Four chain loops on a palletizer's sliding axes each turn round an idler sprocket that must be moved to tighten the chain. We need the part that carries the idler off the machine's wall; 120 a year.

Measure from the wall's inner face. The sprocket's middle plane lies 56 mm from it. The sprocket comes with a ball bearing whose inner ring is 24 mm wide with a 16 mm bore. The wall is either 20 mm steel with a slot 17.5 mm wide and 37.5 mm long, or 6 mm steel with a round 36 mm hole. In both, the idler must be able to travel 20 mm along the chain and be locked anywhere.

If one chain takes the whole drive force, the idler is pulled with 5.2 kN along the chain. The hall is dry and dusty.

A plain round post does this: S235 bright bar, 60 mm in diameter and 44 mm long, turned, faced and zinc plated. Its length plus half the bearing's 24 mm puts the sprocket at 56 mm.

The diameter comes from the openings. With the post at the end of its travel, the slot reaches 28.75 mm from the post's axis and the round hole 28 mm. The foot, 29.5 mm in radius inside its 0.5 mm chamfer, still covers both, so it always bears on the wall all round.

One M16 thread runs right through. A bolt from outside the wall clamps the post, and a second from the other end holds the bearing. With about 20 mm of each in the thread, they do not meet. The outer bolt's head, 24 mm across flats, would pass through the round hole, so a steel washer 56 mm across goes under it. Over that hole the washer must be 10 mm thick: one of 5 mm dishes at about 22 kN, and at a friction of 0.12 that holds only 2.6 kN. Tightened with 200 N m, a class 8.8 bolt clamps with about 60 kN. Friction under the clamped foot then holds 7.2 kN against the 5.2 kN, so no second screw is needed.

The model, in CadQuery:

```python
"""Idler post."""

import cadquery as cq

IDLER_BOLT = 16
IDLER_POST_D = 60
IDLER_POST_L = 44

result = (
    cq.Workplane("XY")
    .circle(IDLER_POST_D / 2)
    .extrude(IDLER_POST_L)
    .edges("%CIRCLE")
    .chamfer(0.5)
    .faces(">Z")
    .workplane(origin=(0, 0, IDLER_POST_L))
    .hole(IDLER_BOLT)
)
```
